This beam joins an upright swivel behind an exoskeleton wearer's waist to the thigh's flexion axis. Datum: flexion axis; x forward, y up, z across, in mm.
- Thigh pivot: 17 pin along z; bearing rings bear at z = ±18.
- Hip cylinder's rod pin: 12, at (41.7, 40.3). Its eye is 34 across and 16 wide, and swings as the thigh moves from −13° to 92°.
- Swivel: upright 20 pin at x = −230, in a fork with inner faces at y = ±25 and its root 24 behind the pin. Two bushes, 23 outside and 15 long, with 1.5 flanges.
- Swivel travel ±15°, ended by an 8 dowel 35 ahead of the pin, reaching down to y = 17.
- Two M8 spring anchors from below: x = −143, z = ±10.
- M4 cover screws along z: (−207, −17) and (−70, −17).
- Load: 10.8 kN at the rod pin, on a lever of up to 58.
- Ten a year.

The cylinder puts up to 10.8 kN × 58 mm, or about 625 N m, into the beam. I mill it from 7075-T6: ten a year do not justify a forging die, and the bores need machining anyway.

The bearing rings set the width at 36 mm. The fork, less two bush flanges and running play, sets the height at 46.8 mm. Beside the 23 mm swivel bore, 13 mm of width remains, and the full moment there gives 132 MPa.

Three windows lighten the middle and leave 7.4 mm above and below. Their corners have a 13 mm radius to ease the stress. The spring anchors and the front cover screw sit in the solid webs between windows.

The stop slot is cut only 8 mm into the top, so the lower edge stays whole. At the front a 16.2 mm slot admits the rod's eye and leaves two 9.9 mm ears for its pin.

The part in build123d (millimetres):

```python
"""Hip beam. From the hip's upright swivel forward to the flexion axis, which is its origin."""

import math
from build123d import *

SWIVEL_SWING = 15
LEAD_IN = 0.5
BEAM_Z = 18
TONGUE_R = 24
PIVOT_D = 17
G18, G14, G38 = 9.728, 13.157, 16.662  # pipe threads, ISO 228
EYE_PIN = 12
EYE_BALL = 16
LUG_R = 14
LUG_SLOT = EYE_BALL + 0.2
LEVER = 58
HIP_LUG_ANGLE = 44
HIP_SLOT = 22
BUSH_D = 23
BUSH_WALL = 1.5
SWIVEL_GAP, SWIVEL_OUT = 25, 35  # half sizes
SWIVEL_TONGUE = SWIVEL_GAP - BUSH_WALL - 0.1
STOP_R = 35
STOP_D = 8
HIP_BEAM = 230
HIP_STOP_DEPTH = 8
HIP_WINDOW_R = 13
SPRING_BAR, HIP_POSTS = 3, 10  # two opposed springs centre the hip's rotation with 0.7 N m a degree
BAR_FLAT = 18
BAR_BEND = 22
BAR_HOOK = (12, 26)
SPRING_EYE = 23
HIP_SPAN = 82
POST_HOOK = 0.2
HIP_COVER_SCREWS = [(-207, -17), (-70, -17)]
ALONG_Y = Plane.ZX
PITCHES = {2.5: 0.45, 3: 0.5, 4: 0.7, 5: 0.8, 6: 1, 8: 1.25, 10: 1.5, 12: 1.75, 16: 1.5, 17: 1, 20: 1.5, 32: 1, G18: 0.907, G14: 1.337, G38: 1.337}
TAP_DRILLS = {2.5: 2.05, 3: 2.5, 4: 3.3, 5: 4.2, 6: 5, 8: 6.8, 10: 8.5, 12: 10.2, 16: 14.5, 20: 18.5, 32: 31, G18: 8.8, G14: 11.8, G38: 15.25}


def polar(radius, angle, centre=(0, 0)):
    return centre[0] + radius * math.cos(math.radians(angle)), centre[1] + radius * math.sin(math.radians(angle))


def outline(corners):
    """A face through corners (x, y, radius)."""
    points, arcs = [Vector(c[0], c[1]) for c in corners], []
    for k, here in enumerate(points):
        back, on, radius = (points[k - 1] - here).normalized(), (points[(k + 1) % len(points)] - here).normalized(), corners[k][2]
        half = math.acos(max(-1, min(1, back.dot(on)))) / 2
        run = radius / math.tan(half)
        arcs.append((here + back * run, here + (back + on).normalized() * (radius / math.sin(half) - radius), here + on * run) if radius else (here, None, here))
    return closed(arcs)


def wrap(circles):
    """A face whose edge runs anticlockwise round circles (x, y, radius); a negative radius is a hollow."""
    normals = []
    for (x, y, r), (u, v, s) in zip(circles, circles[1:] + circles[:1]):
        normals.append(math.degrees(math.atan2(v - y, u - x) - math.acos((r - s) / math.hypot(u - x, v - y))))
    arcs = []
    for k, (x, y, r) in enumerate(circles):
        sweep = (normals[k] - normals[k - 1]) % 360 - 360 * (r < 0)
        first, middle, last = (Vector(*polar(r, normals[k - 1] + sweep * part, (x, y))) for part in (0, 0.5, 1))
        arcs.append((first, middle if r else None, last))
    return closed(arcs)


def closed(arcs):
    edges = []
    for (first, middle, last), following in zip(arcs, arcs[1:] + arcs[:1]):
        if middle is not None:
            edges.append(Edge.make_three_point_arc(first, middle, last))
        if (following[0] - last).length > 1e-6:
            edges.append(Edge.make_line(last, following[0]))
    face = Face(Wire(edges))
    return face if face.normal_at().Z > 0 else -face


def oblong(x0, x1, y0, y1, radius=0):
    return outline([(x0, y0, radius), (x1, y0, radius), (x1, y1, radius), (x0, y1, radius)])


def stop_slot(centre, radius, middle, swing, pin):
    """The curved slot in which a stop pin swings so far to each side."""
    half = pin / 2 + 0.1
    swing -= math.degrees(0.1 / radius)
    ends = [polar(radius, middle + way * swing, centre) for way in (-1, 1)]
    at = lambda r, way: Vector(*polar(r, middle + way * swing, centre))
    tips = [Vector(*polar(half, middle + way * (swing + 90), end)) for way, end in zip((-1, 1), ends)]
    inner, outer = radius - half, radius + half
    return closed([(at(outer, -1), at(outer, 0), at(outer, 1)), (at(outer, 1), tips[1], at(inner, 1)), (at(inner, 1), at(inner, 0), at(inner, -1)), (at(inner, -1), tips[0], at(outer, -1))])


def pad(face, z0, z1, on=Plane.XY, mode=Mode.ADD):
    extrude(on.offset(z0).location * face, z1 - z0, dir=on.z_dir, mode=mode)


def pocket(face, z0, z1, on=Plane.XY):
    pad(face, z0, z1, on, Mode.SUBTRACT)


def trim(face, z0, z1, on=Plane.XY):
    pad(face, z0, z1, on, Mode.INTERSECT)


def turned(profile, points=((0, 0),), on=Plane.XY, mode=Mode.ADD):
    """Revolves a profile of (radius, height) about the plane's normal at each point."""
    solid = Solid.revolve(Face(Wire.make_polygon([(r, 0, z) for r, z in profile])), 360, Axis.Z)
    add([on.location * Pos(*point) * solid for point in points], mode=mode)


def drill(points, d, z0, z1, on=Plane.XY):
    turned([(0, z0), (d / 2, z0), (d / 2, z1), (0, z1)], points, on, Mode.SUBTRACT)


def seat(points, d, mouth, end, on=Plane.XY, through=False):
    """A fitting bore with a lead-in at its mouth, and at both ends if it goes through."""
    r, way = d / 2, math.copysign(LEAD_IN, end - mouth)
    far = [(r, end - way), (r + LEAD_IN, end)] if through else [(r, end)]
    turned([(0, mouth), (r + LEAD_IN, mouth), (r, mouth + way), *far, (0, end)], points, on, Mode.SUBTRACT)


def tapped(points, d, mouth, end, on=Plane.XY, fine=None):
    """A blind thread, with its tap drill two pitches deeper; "fine" is a pitch other than the usual."""
    floor, core = end + math.copysign(2 * (fine or PITCHES[d]), end - mouth), d - fine if fine else TAP_DRILLS[d]
    turned([(0, mouth), (d / 2, mouth), (d / 2, end), (core / 2, end), (core / 2, floor), (0, floor)], points, on, Mode.SUBTRACT)


HIP_LUG = polar(LEVER, HIP_LUG_ANGLE)


def tongue(at):
    """The end of a beam between the next link's bearings; only the inner rings touch it."""
    seat([at], PIVOT_D, BEAM_Z, -BEAM_Z, through=True)


def swivel_tail(x, depth=2 * SWIVEL_TONGUE):
    """The rounded rear end of a beam, with the upright bore of a swivel and its stop slot, so deep from the top."""
    trim(wrap([(0, x, BEAM_Z), (BEAM_Z, 100, 0), (-BEAM_Z, 100, 0)]), -100, 100, ALONG_Y)
    seat([(0, x)], BUSH_D, SWIVEL_TONGUE, -SWIVEL_TONGUE, ALONG_Y, through=True)
    pocket(stop_slot((0, x), STOP_R, 90, SWIVEL_SWING, STOP_D), SWIVEL_TONGUE - depth, SWIVEL_TONGUE, ALONG_Y)


BAR_WING = Plane(Pos(0, BAR_FLAT, 2 * SPRING_BAR) * Rot(BAR_BEND, 0, 0) * Pos(0, 0, -2 * SPRING_BAR))
BAR_EYE = BAR_WING.from_local_coords((*BAR_HOOK, SPRING_BAR / 2))
HIP_POST = BAR_EYE.X + math.sqrt((HIP_SPAN + POST_HOOK) ** 2 - (BAR_EYE.Y - HIP_POSTS) ** 2 - (SWIVEL_TONGUE + SPRING_EYE - SWIVEL_OUT - BAR_EYE.Z) ** 2)

rear, half = -HIP_BEAM - BEAM_Z, SWIVEL_TONGUE
with BuildPart() as beam:
    pad(wrap([(rear, -half, 0), (-30, -half - 20, -20), (0, 0, TONGUE_R), (*HIP_LUG, LUG_R), (-22, half + 25, -25), (rear, half, 0)]), -BEAM_Z, BEAM_Z)
    swivel_tail(-HIP_BEAM, HIP_STOP_DEPTH)
    tongue((0, 0))
    seat([HIP_LUG], EYE_PIN, BEAM_Z, -BEAM_Z, through=True)
    pocket(oblong(HIP_SLOT, 80, -40, 80), -LUG_SLOT / 2, LUG_SLOT / 2)
    for x0, x1 in ((-185, -153), (-134, -77), (-63, -27)):
        pocket(oblong(x0, x1, -16, 16, HIP_WINDOW_R), -BEAM_Z, BEAM_Z)
    drill(HIP_COVER_SCREWS, 4, -BEAM_Z, BEAM_Z)
    tapped([(way * HIP_POSTS, HIP_POST - HIP_BEAM) for way in (-1, 1)], 8, -half, 12 - half, ALONG_Y)

result = beam.part
```
